If cleaner burns in an open parts washer, the lid must drop by itself. The top joint of its stay is a plate that a fusible link keeps from tipping.

Datum: the plate's lower pin; "up" is along the stay's arm.

- Lower pin: 5 mm, through an arm 20 mm wide. The arm's web ends level with the pin, its front face 14 mm ahead, with 0.07 mm of paint. The arm's rounded top reaches 10.5 mm from the pin.
- Upper pin: 5 mm, 29 mm up and 12 mm back, through two lid ears 20 mm wide overall.
- Link: M4 screw 11 mm up. The link pulls 15.6 mm ahead of the pin, on 1.6 mm of washers, and is rated 15 to 180 N.
- The lid's weight presses down the stay with 73 N, 9.2 mm from the lower pin.
- A pull on the lid draws the stay's knee into line and puts 307 N of tension in the stay, 10.2 mm from the lower pin; the link must be spared.
- Once the link parts at 72 °C, the plate must tip 111 degrees.
- 20,000 a year.

In normal use the plate is a lever. The lid's 73 N tries to tip it over 9.2 mm, and the link resists at 15.6 mm: 73 x 9.2 / 15.6 = 43 N, well inside the link's rating.

I fold it as a channel from 1.5 mm DC01 in a progressive die. At 21 mm inside, it straddles the arm and the lid's ears with 0.5 mm on each side. 

The web's lower edge stands 0.1 mm above the end of the arm's web. When the lid is pulled, the two butt together and the link is spared. This adds 307 x 10.2 / 13.3 = 235 N to the lower pin, which then presses on the plate with 542 / (2 x 5 x 1.5) = 36 MPa. When the link melts, the plate tips the other way. Its web passes 12.5 mm from the pin and clears the arm's top at 10.5 mm.

The finish is 0.01 mm of zinc. A second 0.07 mm coat of paint would more than fill the 0.1 mm gap. A 4.5 mm hole in the web takes the link's screw.

The part in OpenSCAD (millimetres):

```openscad
// Safety plate. Under a pull its web butts on the upper arm's; under the lid's weight the fusible link holds it.
// When the link melts the plate tips right over, which shortens the locked stay enough for the lid to shut.
// The origin is on the web's front face, level with the lower pin, which lies 14 behind it; y runs back and z up the arm.

$fn = 96;
eps = 0.01;

STAY_T = 1.5;
STAY_R = 1.2;
PIN_HOLE = 5.5;
PLATE_W = 24;
UPPER_L = 186;
PLATE_PIN = 14;
PLATE_BUTT = 0.1;
TOP_PIN = 26;
TOP_UP = 29;
LINK_SCREW_UP = 11;
PLATE_SIDE = [
    [0, PLATE_BUTT], [4, PLATE_BUTT, 0.8], [4, -8, 6], [PLATE_PIN + 5, -8, 7],
    [TOP_PIN + 11, TOP_UP + 7, 7], [16, TOP_UP + 7, 5], [4, 19, 0.8], [0, 19]
];
PLATE_HOLES = [[PLATE_PIN, 0], [TOP_PIN, TOP_UP]];
M4_HOLE = 4.5;

function xy(c) = [c[0], c[1]];
function unit(v) = v / norm(v);

// The points of an arc of radius r that rounds corner p between its neighbours a and b.
function fillet(a, p, b, r) =
    let (
        u = unit(a - p),
        v = unit(b - p),
        angle = acos(u * v),
        centre = p + unit(u + v) * r / sin(angle / 2),
        from = p + u * r / tan(angle / 2) - centre,
        start = atan2(from[1], from[0]),
        sweep = (cross(u, v) < 0 ? 1 : -1) * (180 - angle),
        steps = ceil($fn * abs(sweep) / 360)
    )
    [for (i = [0:steps]) centre + r * [cos(start + sweep * i / steps), sin(start + sweep * i / steps)]];

// A face from corners [x, y] or [x, y, radius].
module outline(corners) {
    n = len(corners);
    polygon([
        for (i = [0:n - 1])
            let (c = corners[i])
            each len(c) > 2
                ? fillet(xy(corners[(i + n - 1) % n]), xy(c), xy(corners[(i + 1) % n]), c[2])
                : [c]
    ]);
}

// The section of a sheet bent into a U, with its web on the x axis.
module bent(width, depth, t, r) {
    outer = width / 2;
    inner = outer - t;
    difference() {
        outline([[-outer, depth], [-outer, 0, r + t], [outer, 0, r + t], [outer, depth]]);
        outline([[-inner, depth + eps], [-inner, t, r], [inner, t, r], [inner, depth + eps]]);
    }
}

// A link of the stay, with pin holes through both sides.
module channel(width, side, holes) {
    depth = max([for (c = side) c[0]]) + 1;
    intersection() {
        rotate([90, 0, 90])
            linear_extrude(2 * width, center = true)
                difference() {
                    outline(side);
                    for (p = holes)
                        translate(p) circle(d = PIN_HOLE);
                }
        linear_extrude(4 * UPPER_L, center = true)
            bent(width, depth, STAY_T, STAY_R);
    }
}

difference() {
    channel(PLATE_W, PLATE_SIDE, PLATE_HOLES);
    translate([0, 0, LINK_SCREW_UP])
        rotate([90, 0, 0])
            cylinder(d = M4_HOLE, h = 4 * STAY_T, center = true);
}
```
